- Keeps fingers out of the guideway on the right of a wafer lift, and closes the space behind its frame.
- Datum: lead screw axis, foot's top; y rearward, z up, x right; mm.
- It lies on the frame's right face, x = 27, held by two M3 screws at y 57.5, z 9 and 89.
- The slide's side lies at x = 26, from y 33 to 52; its moving half travels between z 1 and 91.
- The carriage on that half is as wide, fills y 11 to 33 and keeps within the same heights there.
- A plate behind the frame fills y 63 to 75, up to z 88 and x 25; its screw heads reach y 79.
- A 4 mm hexagon key must pass straight down at x 9, y 80.5.
- It comes off to the right, often, without tools.
- Load: a hand's push. Cleanroom air. 400 a year.

A flat sheet would cover the guideway but leave the space behind the frame open, so the guard is one blank with two folds. It is 5052, 1.2 mm thick, which bends to a 1.2 mm inside radius.

The flat runs from y 17 to the rear fold at y 87 and from z 1 to 95, past the carriage's whole travel. It stays 1 mm off the moving side and 1 mm above the foot. A push of 65 N or more along the front edge, 35 mm ahead of the frame, bends it in by that 1 mm, and it then rubs on the carriage until let go. It springs back: the stress is about 100 MPa, and 5052-H32 yields at about 190.

The lid and the rear flange both reach 16 mm inward from the outer face, to x 12.2. That closes the corner and still leaves the key its way down at x 9. The lid passes 5.8 mm above the rear plate. Both folds stop short of the shared corner, with 1.5 mm reliefs so the sheet does not tear there.

Two 3.4 mm holes take the screws. There is also a 3 mm hole near the upper rear corner.

The guard comes off by hand, and a lift that still ran could press with up to 1100 N on a finger in the guideway. So the guard works an interlock: a tab on the flat's top edge, from y 25 to 37 and up to z 114, holds in the plunger of a switch on the frame's top, which lies at z 109. When the guard comes off, the switch opens and the drive loses its power.

The tab stands well forward because a loose guard tips about the frame's rear edge, at y 63. There 1 mm at the tab is 1.4 mm at the front edge, while a switch behind the frame would stay pressed with the front wide open. The tab rests on the frame's side, so a push on the guard cannot crush the switch. It passes 1 mm under the electronics, which come down to z 115.

Two things are asked of others, and the guard protects nobody from a live drive until both are in place:
- Of the frame's designer: a snap switch of about 13 x 6 x 7 mm, flat on the frame's top at y 31, with its plunger to the right and two M2 threads for its screws. It must open within 1 mm of the tab's travel, and stand no more than 8 mm high with its screws, as there are 9 mm under the head.
- Of the electrical designer: the switch's contact in series with the host's stop button, so that the stop contactor cuts the drive's 24 V and stays open until it is reset.

The model, in CadQuery:

```python
"""Side guard.

Here x runs rearward from the lead screw's axis, y up from the foot's top, and z to the right from the frame's right face."""

import cadquery as cq

RIGHT = (1, 0, 0)
LEFT = (-1, 0, 0)
FRONT = (0, -1, 0)
CLEAR = {2: 2.4, 2.5: 2.9, 3: 3.4, 4: 4.5, 5: 5.5, 6: 6.6}
THIN = 1.2
BEND_R = 1.2
BEND_OUT = BEND_R + THIN
WALL_FRONT = 52
WALL_BACK = 63
WALL_Y = (WALL_FRONT + WALL_BACK) / 2
GUARD_FRONT, GUARD_BACK, GUARD_LOW, GUARD_H, GUARD_FLANGE, GUARD_LID_Y, RELIEF_W = 17, 87, 1, 95, 16, 64, 1.5
GUARD_HOLE, GUARD_HOLE_D = (79, 83), 3
TAB_Y, TAB_TOP, TAB_R = (25, 37), 114, 2  # the tab holds the interlock switch on the frame's top closed
THUMB_Z = (9, 89)


def angle_section(plane, leg_x, leg_y, thickness=THIN, radius=BEND_R):
    """Thin sheet bent square, with its outer corner on the plane's origin and its legs along x and y."""
    outer = radius + thickness
    return (
        cq.Workplane(plane)
        .moveTo(outer, 0)
        .lineTo(leg_x, 0)
        .lineTo(leg_x, thickness)
        .lineTo(outer, thickness)
        .tangentArcPoint((thickness, outer), relative=False)
        .lineTo(thickness, leg_y)
        .lineTo(0, leg_y)
        .lineTo(0, outer)
        .tangentArcPoint((outer, 0), relative=False)
        .close()
    )


GUARD_LID_END, GUARD_FLANGE_TOP = GUARD_BACK - BEND_OUT - RELIEF_W, GUARD_H - BEND_OUT - RELIEF_W


def guard_face():
    """The flat of the guard and its tab, with reliefs at both ends of the lid's bend and at the top of the rear one."""
    return (
        cq.Workplane("XY")
        .polyline([
            (GUARD_FRONT, GUARD_LOW),
            (GUARD_BACK - BEND_OUT, GUARD_LOW),
            (GUARD_BACK - BEND_OUT, GUARD_FLANGE_TOP),
            (GUARD_LID_END, GUARD_FLANGE_TOP),
            (GUARD_LID_END, GUARD_H - BEND_OUT),
            (GUARD_LID_Y, GUARD_H - BEND_OUT),
            (GUARD_LID_Y, GUARD_FLANGE_TOP),
            (GUARD_LID_Y - RELIEF_W, GUARD_FLANGE_TOP),
            (GUARD_LID_Y - RELIEF_W, GUARD_H),
            (TAB_Y[1], GUARD_H),
            (TAB_Y[1], TAB_TOP),
            (TAB_Y[0], TAB_TOP),
            (TAB_Y[0], GUARD_H),
            (GUARD_FRONT, GUARD_H),
        ])
        .close()
        .pushPoints([(WALL_Y, z) for z in THUMB_Z])
        .circle(CLEAR[3] / 2)
        .pushPoints([GUARD_HOLE])
        .circle(GUARD_HOLE_D / 2)
        .extrude(THIN)
        .edges("|Z")
        .edges(">Y")
        .fillet(TAB_R)
    )


lid_plane = cq.Plane(origin=(GUARD_LID_Y, GUARD_H, THIN), xDir=FRONT, normal=RIGHT)
lid = angle_section(lid_plane, 2 * BEND_OUT, GUARD_FLANGE).extrude(GUARD_LID_END - GUARD_LID_Y)
flange_plane = cq.Plane(origin=(GUARD_BACK, GUARD_FLANGE_TOP, THIN), xDir=LEFT, normal=FRONT)
flange = angle_section(flange_plane, 2 * BEND_OUT, GUARD_FLANGE).extrude(GUARD_FLANGE_TOP - GUARD_LOW)

result = guard_face().union(lid).union(flange)
```
